Wanted: the floor of a benchtop rotary evaporator, 1,500 a year. It closes two cases from below, carries the electrics and stands on four feet. Allow 30 kg for the filled machine, on average 294/4 = 74 N a foot.

In mm, x runs from the bath case's left wall and y from the front. The cases cover x −128 to 268 and y 0 to 380. Their bottom flanges at front and back start with a 3.5 outside bend radius and take 3.5 mm screws at x −108, −20, 20 and 248, y 13 and 367.

- Feet, M4: x −106 and 246, y 45 and 335
- Power supply, M3 from below: ±38.5, ±52.5 about (−64, 150)
- Relay, M4 from above: ±23.8 along x about (−64, 262)
- Earth stud, M4: (−108, 320)

The supply and the heater, at (134, 165), need air from below. Spills run down left of the wall at x 0 and must drain.

A flat plate does all of this, so it is only laser-cut: 2 mm galvanised steel DX51D, 395 × 374 mm. Zinc stands up to the spills that drain through it and leaves bare metal for the earth stud.

The plate stops 3 mm short of the cases at front and back, where their bend radius curves away from it, and 0.5 mm short at the sides. The feet lie 45 − 13 = 32 mm from the nearest row of case screws, so their load has a short way to the case walls.

Feet and relay get 5.4 mm holes for clinch nuts, since 2 mm of sheet would give an M4 screw under three turns of thread. The case screws pass through 4 mm holes and the supply's through 3.4 mm.

All slots are 56 × 3 mm, too narrow for a finger. Four lie in front of the supply and four under the heater. Five more form a line at x −3, beside the bath's wall, and catch what runs down it.

The model, in build123d:

```python
"""Floor plate."""

from build123d import *

def corners(x, y): return [(-x, -y), (x, -y), (x, y), (-x, y)]


CLEAR = {2: 2.4, 3: 3.4, 4: 4.5, 5: 5.5, 8: 9}
CLINCH_HOLE = 5.4
FOOT_H, FLOOR_T, FLOOR_INSET = 10, 2, 3
CONTROL_W = 128
BATH_W = 268
DEPTH = 380
BOTTOM = FOOT_H + FLOOR_T
FLOOR_SCREWS = [(x, y) for x in (20 - CONTROL_W, -20, 20, BATH_W - 20) for y in (13, DEPTH - 13)]
FEET = [(x, y) for x in (22 - CONTROL_W, BATH_W - 22) for y in (45, DEPTH - 45)]
SUPPLY_AT = (-64, 150)
RELAY_AT = (-64, 262)
EARTH_AT = (-108, 320)
SUPPLY_HOLES = corners(38.5, 52.5)
RELAY_HOLES = [(-23.8, 0), (23.8, 0)]
AXIS_Y = 165
BATH_AT = (BATH_W / 2, AXIS_Y)
HIGH = (Align.CENTER, Align.CENTER, Align.MAX)
CUT = Mode.SUBTRACT


def holes(plane, spots, d, depth):
    with Locations(plane), Locations(*spots):
        Cylinder(d / 2, depth, align=HIGH, mode=CUT)


def beside(at, spots):
    return [(at[0] + x, at[1] + y) for x, y in spots]


top = Plane.XY.offset(BOTTOM)
with BuildPart() as plate:
    with BuildSketch(top), Locations(((BATH_W - CONTROL_W) / 2, DEPTH / 2)):
        RectangleRounded(CONTROL_W + BATH_W - 1, DEPTH - 2 * FLOOR_INSET, 3)
    extrude(amount=-FLOOR_T)
    holes(top, FLOOR_SCREWS + [EARTH_AT], 4, FLOOR_T)
    holes(top, FEET + beside(RELAY_AT, RELAY_HOLES), CLINCH_HOLE, FLOOR_T)
    holes(top, beside(SUPPLY_AT, SUPPLY_HOLES), CLEAR[3], FLOOR_T)
    with BuildSketch(top), Locations((-CONTROL_W / 2, 55), BATH_AT), GridLocations(0, 9, 1, 4):  # air inlets and spill drains
        SlotOverall(56, 3)
    with BuildSketch(top), Locations((-3, DEPTH / 2)), GridLocations(0, 70, 1, 5):  # drains under the seam between the cases
        SlotOverall(56, 3, rotation=90)
    extrude(amount=-FLOOR_T, mode=CUT)

result = plate.part
```
